Dirt enters a floor robot through this piece, which also holds a rubber wiper behind the opening and must come off for cleaning. From the centre of the air duct (y forward, heights above the floor, mm): the duct opens downward at height 9, 54 x 8 with corners of 3; round it the chassis has a recess 106.4 wide, from y −11.2 to 13.2, whose rim ends at height 7.5. Holes for 2.6 screws lie at (±48, 0). The wiper's blade, 76 x 1.2, hangs at y −7 from a head of 78 x 3.6 x 1.2 that lies against the chassis. It passes 2.8 l/s with sand and rice, slides over rug edges, and must stay 4 clear of the floor. 60,000 are built each year.

The air should come from close to the floor, yet nothing may dig into a rug. So a lip runs along the front and the ends of the opening, down to 4.5 mm above the floor. Its outside leans 40 degrees from upright, which lets rug edges slide under. The back has no lip, because the wiper closes that side.

The plate stands 1 mm below the chassis, where an upright edge would catch a rug. So its lower edge has a bevel of 1 mm all round, which starts level with the chassis. The screws' pan heads are 2.1 mm high, and on a plain plate they would hang down to 4.4 mm above the floor, lower than the lip. They sit in counterbores 5.5 mm wide and 1.2 mm deep, which leave only their rounded crowns below the plate, 5.6 mm above the floor, and 1.3 mm of plate for the heads to clamp.

The plate is 2.5 mm thick, which leaves it 1 mm below the chassis. That depth is needed: the wiper's head takes 1.2 mm, and 1.3 mm remains below to carry it. The head drops into its recess from above and is trapped once the two screws are in, so the wiper needs no glue.

The opening keeps the duct's 54 × 8 mm at the joint, where the air rises at 6.6 m/s, and widens by 5 degrees on each side toward the floor, which frees it from the mould. This taper narrows the way up, so it is the width that keeps grains from wedging: rice is about 7 mm long, and the narrowest place is 8 mm. The piece is injection moulded in ABS, and every face leaves the mould up or down.

CAD program (build123d, mm):

```python
"""Suction mouth. The air duct's centre lies at x 0, y 32; z is the height above the floor."""

from build123d import *

SIDES = (1, -1)  # right, left
FAR = 200  # beyond the body
CLEAR = 2.9
DOOR_Z = 9  # seat of the mouth against the chassis
MOUTH, MOUTH_Y, MOUTH_PLATE, MOUTH_SCREW_X, MOUTH_Z, MOUTH_LIP_Z = (54, 8), 32, (-53, 53, 21, 45), 48, 6.5, 4.5
SCRAPER_Y, SCRAPER_L, SCRAPER_T, SCRAPER_HEAD = 25, 76, 1.2, (3.6, 1.2)
MOUTH_BEVEL, MOUTH_SINK = 1, (5.5, 1.2)  # sink: width and depth of the counterbores for the screws' heads


def rect(x0, x1, y0, y1, r=0):
    with BuildSketch() as s:
        with Locations(((x0 + x1) / 2, (y0 + y1) / 2)):
            RectangleRounded(abs(x1 - x0), abs(y1 - y0), r) if r else Rectangle(abs(x1 - x0), abs(y1 - y0))
    return s.sketch


def about(at, size, grow=0, r=0):
    return rect(at[0] - size[0] / 2 - grow, at[0] + size[0] / 2 + grow, at[1] - size[1] / 2 - grow, at[1] + size[1] / 2 + grow, r)


def discs(d, *centres):
    with BuildSketch() as s:
        with Locations(*(centres or [(0, 0)])):
            Circle(d / 2)
    return s.sketch


def prism(sketch, start, end, draft=0, plane=Plane.XY, r=0):
    """The sketch as drawn at start, drawn out to end along the plane's normal, and narrowing on the way by draft; r rounds the edges of its end."""
    way, solids = Vector(0, 0, end - start), []
    for face in sketch.faces():
        solid = Solid.extrude(face.moved(Location((0, 0, start))), way)
        if draft:
            sides = [f for f in solid.faces() if abs(f.normal_at().Z) < 0.5]
            solid = solid.draft(sides, Plane((0, 0, start), z_dir=way), draft)
        if r:
            solid = solid.fillet(r, solid.edges().group_by(Axis.Z)[-1 if end > start else 0])
        solids.append(solid.moved(plane.location))
    return solids[0] if len(solids) == 1 else Part() + solids


def pad(sketch, start, end, draft=0, plane=Plane.XY, r=0):
    add(prism(sketch, start, end, draft, plane, r))


def pocket(sketch, start, end, draft=0, plane=Plane.XY, r=0):
    add(prism(sketch, start, end, draft, plane, r), mode=Mode.SUBTRACT)


with BuildPart() as mouth:
    pad(rect(*MOUTH_PLATE, 3), DOOR_Z, MOUTH_Z, 3)
    chamfer(mouth.edges().group_by(Axis.Z)[0], MOUTH_BEVEL)  # lets rug edges slide under the plate
    # a ramped lip along the front and the ends; the scraper shuts the back
    add(prism(about((0, MOUTH_Y), MOUTH, 3.5, 6.5), MOUTH_Z, MOUTH_LIP_Z, 40) & prism(rect(-FAR, FAR, MOUTH_Y - 2, FAR), MOUTH_Z, MOUTH_LIP_Z, 3))
    pocket(about((0, MOUTH_Y), MOUTH, r=3), DOOR_Z, MOUTH_LIP_Z, -5)
    pocket(about((0, SCRAPER_Y), (SCRAPER_L, SCRAPER_T), 0.1), MOUTH_Z, DOOR_Z)
    pocket(about((0, SCRAPER_Y), (SCRAPER_L + 2, SCRAPER_HEAD[0]), 0.1), DOOR_Z - SCRAPER_HEAD[1], DOOR_Z)
    pocket(discs(CLEAR, *[(s * MOUTH_SCREW_X, MOUTH_Y) for s in SIDES]), MOUTH_Z, DOOR_Z)
    pocket(discs(MOUTH_SINK[0], *[(s * MOUTH_SCREW_X, MOUTH_Y) for s in SIDES]), MOUTH_Z, MOUTH_Z + MOUTH_SINK[1])

result = mouth.part
```
